A gearmotor turns this worm, which swings the two fingers of a small claw. Heights are from the motor's front plate.

1. Motor shaft: 3 mm, 10 high, flatted to 2.5 from 2 up. A 4 mm bush stands 0.7 high; keep it clean and untouched. The casing is level with the plate, and rises at 58° from 6 mm out; a 10 mm wide slot for the sectors, centred on the shaft, cuts it down to 2.2 mm high.
2. Toothed sectors, one on each side: pivots 20 mm from the shaft's axis, 13 mm up, crossing it square. Module 1.5, 17 teeth to the circle, 30° pressure angle; tip radius 13.6, root radius 10.2; teeth 1.6 mm thick at the pitch radius and slanted 5.9° for a right-hand thread.
3. One turn moves each sector by one tooth.
4. Torque 0.11 N m; thrust 61 N, away from the motor. No bearing above.
5. The sectors must not drive it back at a friction of 0.15.
6. Indoors, greased; 50 a year.

One tooth a turn means one start, with a lead of π × 1.5 = 4.71 mm. At the 7.25 mm pitch radius the lead angle is 5.9°, which locks above a friction of 0.09.

The thread is 18 mm over its crests. That leaves 0.8 mm to the sectors' roots and gives a 2.6 mm deep mesh. The 11.6 mm core clears their tips by 0.6, and the thread is thinned for 0.2 mm of backlash.

I print it in PETG, solid and upright, in 0.1 mm layers, so that the 30° flanks need no support. The D-bore has 0.2 mm of play for epoxy, because the thrust would pull a push fit off the shaft. A ring groove in the bore keys the glue. The wide mouth above the shaft's end takes the excess, and a countersink at the foot keeps it off the bush. The foot stands 0.8 mm above the plate.

The part in CadQuery (millimetres):

```python
"""Worm. Stands on z = 0."""

from math import acos, cos, degrees, pi, radians, tan
import cadquery as cq

SHAFT_D, SHAFT_FLAT, SHAFT_L, FLAT_FROM = 3, 2.5, 10, 2
DECK_Z = 30  # top of the casing's head, level with the motor's front plate
PIVOT_X, PIVOT_Z = 20, 43
MODULE, TEETH, PRESSURE_ANGLE, BACKLASH = 1.5, 17, 30, 0.2
LEAD = pi * MODULE
PITCH_R = MODULE * TEETH / 2
BASE_R = PITCH_R * cos(radians(PRESSURE_ANGLE))
WORM_PITCH_R = PIVOT_X - PITCH_R
TIP_R = 13.6
TIP_LAND = 0.6
CREST_DROP = 0.9  # on the left, a crest of the worm stands so far under the pivots
WORM_Z, WORM_L = DECK_Z + 0.8, 22.8
WORM_D, CREST_R = 18, 0.5
WORM_ROOT_D = 11.6
HUB_D, HUB_L = 10.4, 4.2
NOSE_D, NOSE_ANGLE, NOSE_R = 9.8, 45, 2
THREAD_START, THREAD_RAMP = -68, 1.6  # degrees from +x; length of the slope at its start
MOUTH_D, MOUTH_R = 4.4, 0.6
BORE_PLAY = 0.2  # glue gap round the motor shaft
KEY_AT, KEY_W, KEY_DEPTH = 5, 1, 0.5  # a ring groove in the bore, in which the epoxy sets as a collar on the shaft
BUSH_RELIEF = 1  # a countersink that keeps the foot and the glue off the motor's bush
BED_CHAMFER = 0.3  # on the feet of casing and worm, which stand on the printer's bed


def tooth_half(radius):
    """Half the angle that an involute tooth spans at this radius."""
    involute = lambda r: tan(acos(BASE_R / r)) - acos(BASE_R / r)
    return degrees(TIP_LAND / 2 / TIP_R + involute(TIP_R) - involute(radius))


def d_shaft(start, end, play=0):
    """The N20's 3 mm D shaft, measured from the motor's front plate."""
    flat = (
        cq.Workplane("XY")
        .box(SHAFT_D, SHAFT_D, end, centered=(True, False, False))
        .translate((0, SHAFT_FLAT - SHAFT_D / 2 + play / 2, FLAT_FROM))
    )
    return cq.Workplane("XY", origin=(0, 0, start)).circle((SHAFT_D + play) / 2).extrude(end - start).cut(flat)


def ring_groove(radius, width, depth):
    """A groove in a bore about z, to be cut from it; its sides slope at 45 degrees, so that it prints."""
    return (
        cq.Workplane("XZ")
        .polyline([(0, -width / 2 - depth), (radius, -width / 2 - depth), (radius + depth, -width / 2),
                   (radius + depth, width / 2), (radius, width / 2 + depth), (0, width / 2 + depth)])
        .close()
        .revolve(360, (0, 0, 0), (0, 1, 0))
    )


def thread_half(radius):
    """Half the thickness of the worm's thread at this radius: it is the rack that fits the fingers' teeth, less the backlash."""
    at_pitch = LEAD - 2 * PITCH_R * radians(tooth_half(PITCH_R)) - BACKLASH
    return at_pitch / 2 + (WORM_PITCH_R - radius) * tan(radians(PRESSURE_ANGLE))


hub, root, tip = HUB_D / 2, WORM_ROOT_D / 2, WORM_D / 2
sunk, past = hub - 0.2, tip + 1
start = PIVOT_Z - CREST_DROP - WORM_Z + LEAD * (THREAD_START - 180) / 360 - LEAD
mouth_floor = DECK_Z + SHAFT_L + 1 - WORM_Z
bore = (SHAFT_D + BORE_PLAY) / 2
key = ring_groove(bore - KEY_DEPTH, KEY_W, 2 * KEY_DEPTH)

# The thread, in one sweep that runs out past the nose
profile = (
    cq.Sketch()
    .polygon([(sunk, -thread_half(sunk)), (tip, -thread_half(tip)), (tip, thread_half(tip)),
              (root - 0.1, thread_half(root - 0.1)), (sunk, thread_half(tip)), (sunk, -thread_half(sunk))])
    .vertices(">X")
    .fillet(CREST_R)
)
half_turns = int(2 * (WORM_L - start) / LEAD) + 2
helix = cq.Workplane(obj=cq.Wire.makeHelix(LEAD, half_turns * LEAD / 2, WORM_PITCH_R))
thread = cq.Workplane("XZ").placeSketch(profile).sweep(helix, isFrenet=True)

# It rises out of the hub on a slope; the cut ends in the groove under the next turn
ramp = (
    cq.Workplane("XY", origin=(0, 0, -LEAD))
    .polyline([(sunk, 0), (sunk, -0.1), (past, -0.1), (past, THREAD_RAMP)])
    .close()
    .extrude(1.5 * LEAD + 0.05)
)
thread = thread.cut(ramp).rotate((0, 0, 0), (0, 0, 1), THREAD_START).translate((0, 0, start))

# Hub and core
worm = (
    cq.Workplane("XZ")
    .polyline([(0, 0), (hub - BED_CHAMFER, 0), (hub, BED_CHAMFER), (hub, HUB_L), (root, HUB_L + 1),
               (root, WORM_L + 2 * LEAD), (0, WORM_L + 2 * LEAD)])
    .close()
    .revolve(360, (0, 0, 0), (0, 1, 0))
    .union(thread)
)

# Tapered nose, and the mouth that leads down to the motor shaft's end
nose = (
    cq.Sketch()
    .polygon([(0, 0), (past, 0), (past, WORM_L - (past - NOSE_D / 2) * tan(radians(NOSE_ANGLE))), (NOSE_D / 2, WORM_L),
              (MOUTH_D / 2, WORM_L), (MOUTH_D / 2, mouth_floor), (0, mouth_floor), (0, 0)])
    .vertices(cq.selectors.NearestToPointSelector((NOSE_D / 2, WORM_L, 0)))
    .fillet(NOSE_R)
    .reset()
    .vertices(cq.selectors.NearestToPointSelector((MOUTH_D / 2, WORM_L, 0)))
    .fillet(MOUTH_R)
)
worm = worm.intersect(cq.Workplane("XZ").placeSketch(nose).revolve(360, (0, 0, 0), (0, 1, 0)))

# Bore for the N20's 3 mm D shaft: the flat carries the torque and stops on the shaft's shoulder
worm = (
    worm.cut(d_shaft(0, WORM_L, BORE_PLAY).translate((0, 0, DECK_Z - WORM_Z)))
    .cut(cq.Workplane(obj=cq.Solid.makeCone(bore + BUSH_RELIEF, bore, BUSH_RELIEF)))
    .cut(key.translate((0, 0, KEY_AT)))
)

result = worm
```
